- The flat top of a carrier's rear end cover. The cover is pulled off backward for service, and a lidar that stands up through it must stay as it was set.
- Datum: the lidar's axis, on the centreline.
- The cover's rear wall has its inner face 36.5 mm behind the axis. Its side walls' inner faces are 243.5 mm to each side, and the corners between have an inner radius of 78.5 mm. This part is welded to them.
- The next cover begins 72 mm ahead of the axis; leave a 1 mm seam.
- At this height the lidar's head is 46 mm across. Its 50 mm square base ends 2 mm below, but four screw heads stand 3 mm high on it, up to 23 mm from the centreline.
- A fixed plate, 68 mm wide, lies just underneath from 27 mm ahead of the axis forward. Four screw heads stand 2.2 mm high on it, up to 24 mm from the centreline.
- Visible, painted, indoors. 120 a year.

A round hole for the lidar would trap the cover: it could only be lifted, or the lidar would have to come off first. So the opening is a slot 54 mm wide that runs from behind the lidar forward to the seam. The cover then slides back past the head with nearly 4 mm free on each side, and past the plate's screws with 3 mm, and the fixed plate underneath closes the slot ahead of the lidar.

Behind the lidar a strip of 9.5 mm joins the two halves. It is narrow, but it is welded to the rear wall along its edge, and the wall stiffens it.

The rest follows the walls: 487 mm wide, 107.5 long, with two corners of 78.5 mm radius, so the sheet drops inside them and the seam can be ground flush. It is flat 1.5 mm DC01, laser-cut, which welds well to thin walls and needs no tool.

The part in build123d (millimetres):

```python
"""Rear top. x runs backward from the carrier's middle, with the lidar's axis at x = 392; the underside is at z = 0."""

from build123d import *

def four(x, y, centre=(0, 0)):
    return [(centre[0] + i * x, centre[1] + j * y) for i, j in ((1, 1), (-1, 1), (-1, -1), (1, -1))]


def mirrored(points):
    """A whole outline from its half on the +y side."""
    return [*points, *((x, -y) for x, y in reversed(points))]


LENGTH, WIDTH, CORNER, SKIN = 860, 490, 80, 1.5
END, SIDE = LENGTH / 2, WIDTH / 2
SEAM_TOP = 320
SEAM_GAP = 1
LIDAR_X = 392
LIDAR_WINDOW = 54


def outline(points, radius=0):
    """A polygon; radius is one for all corners, or one for each."""
    radii = radius if isinstance(radius, list) else [radius] * len(points)
    with BuildSketch(mode=Mode.PRIVATE) as sketch:
        turning = sum(a[0] * b[1] - a[1] * b[0] for a, b in zip(points, [*points[1:], points[0]]))
        Polygon(*(points if turning > 0 else points[::-1]), align=None)
        for (x, y), r in zip(points, radii):
            if r:
                fillet(sketch.vertices().sort_by_distance((x, y, 0))[0], r)
    return sketch.sketch


def end_top(end):
    """The lidar's window is open toward the seam, so that the cover slides off and leaves the lidar as it is set."""
    x0, x1, y = end * (SEAM_TOP + SEAM_GAP), end * (END - SKIN), SIDE - SKIN
    extrude(outline(mirrored([(x1, y), (x0, y)]), [CORNER - SKIN, 0, 0, CORNER - SKIN]), SKIN)
    extrude(outline(four(LIDAR_X + LIDAR_WINDOW / 2, LIDAR_WINDOW / 2), 2), SKIN, mode=Mode.SUBTRACT)


with BuildPart() as part:
    end_top(1)

result = part.part
```
